Operators hang a 1.6 kg teach pendant on the back of the robot trolley and lift it off many times a shift, without tools. Design what it hangs on.

Datum: the top face of the trolley's top plate, 12 thick and 160 wide, and its rear edge. The plate has two M6 threads, 12 mm ahead of that edge and 45 mm either side of the middle. The pendant's back has two studs, 150 mm apart and 27 mm below the datum face: neck 8 in diameter and 4.5 long, then a head 14 in diameter and 3 thick. The pendant can be lifted 45 mm.

Below the plate runs a handle whose grips end 12 mm ahead of the plate's edge. Leave at least 40 mm between grips and pendant for gloved knuckles. Edges must be safe to touch. 300 a year.

The pendant needs a hook that works by lifting alone, so the studs drop into open notches. One piece of 4 mm S235, laser-cut, bent once and tumbled, is enough for 16 N.

The upper leg lies on the plate and is 58 mm long. The other hangs down 85 mm, with its outer face 32 mm behind the plate's edge. That leaves 44 mm between grips and pendant.

The notches are 8.5 mm wide for the 8 mm necks, and the 4.5 mm neck leaves 0.5 mm over the sheet. Upward they widen to 15 mm and run through the bend into the upper leg, so the 14 mm heads pass as the pendant is lowered, and the slope guides the necks home. The width of 176 mm leaves 5.5 mm of sheet outside each window. Two 6.6 mm holes take the screws.

The sheet's four free corners are cut to a radius of 5 mm, since tumbling only breaks edges. Left square, the upper two would be points that stand 8 mm out past the plate's sides, close to the hands on the grips.

The part in CadQuery (millimetres):

```python
"""Pendant holder, drawn where it stands on the trolley: z runs up from the floor, with the plate's top face at 1011, and y runs backward, with the plate's rear edge at 378."""

import cadquery as cq

TOP_Z = 1011
HOLDER_T, HOLDER_W, HOLDER_Y, HOLDER_FOOT = 4, 176, (352, 410), 930
HOLDER_SCREWS = [(x, 366) for x in (45, -45)]
HOLDER_CORNER = 5  # radius of the free corners, which tumbling would leave pointed
HOOK_X = 75
HOOK_Z = 984
HOOK_NECK = 8
HOOK_HEAD = 14
HOOK_T = 3
HOOK_PLAY = 0.5
CLEAR = {2.5: 2.9, 3: 3.4, 4: 4.5, 5: 5.5, 6: 6.6, 8: 9}


def folded():
    """The holder's sheet, bent at an inside radius of one thickness."""
    front, back = HOLDER_Y
    bend_y, bend_z = back - 2 * HOLDER_T, TOP_Z - HOLDER_T
    return (
        cq.Workplane("YZ")
        .moveTo(front, TOP_Z + HOLDER_T)
        .lineTo(bend_y, TOP_Z + HOLDER_T)
        .tangentArcPoint((back, bend_z), relative=False)
        .lineTo(back, HOLDER_FOOT)
        .lineTo(back - HOLDER_T, HOLDER_FOOT)
        .lineTo(back - HOLDER_T, bend_z)
        .tangentArcPoint((bend_y, TOP_Z), relative=False)
        .lineTo(front, TOP_Z)
        .close()
        .extrude(HOLDER_W / 2, both=True)
    )


HOOK_WINDOW_Y = HOLDER_Y[1] - HOLDER_T - HOOK_T - 4


def hook_notches():
    """The notches that the pendant's studs drop into. Each widens upward, to a window in the bend that lets the stud's head through."""
    neck, head, wide = (HOOK_NECK + HOOK_PLAY) / 2, HOOK_HEAD / 2 + HOOK_PLAY, TOP_Z - 2 * HOLDER_T
    bottom = HOOK_Z + HOOK_PLAY / 2
    side = [(neck, bottom), (neck, wide - HOOK_NECK), (head, wide), (head, TOP_Z + HOLDER_T)]
    outline = [(HOOK_X + x, z) for x, z in side] + [(HOOK_X - x, z) for x, z in side[::-1]]
    return (
        cq.Workplane("XZ", origin=(0, HOLDER_Y[1], 0))
        .polyline(outline)
        .threePointArc((HOOK_X, bottom - neck), outline[0])
        .close()
        .extrude(HOLDER_Y[1] - HOOK_WINDOW_Y)
        .mirror("YZ", union=True)
    )


holder = (
    folded()
    .copyWorkplane(cq.Workplane("XY", origin=(0, 0, TOP_Z + HOLDER_T)))
    .pushPoints(HOLDER_SCREWS)
    .hole(CLEAR[6], 6)
    .cut(hook_notches())
    .edges("(|Z and <Y) or (|Y and <Z)")
    .fillet(HOLDER_CORNER)
)

result = holder
```
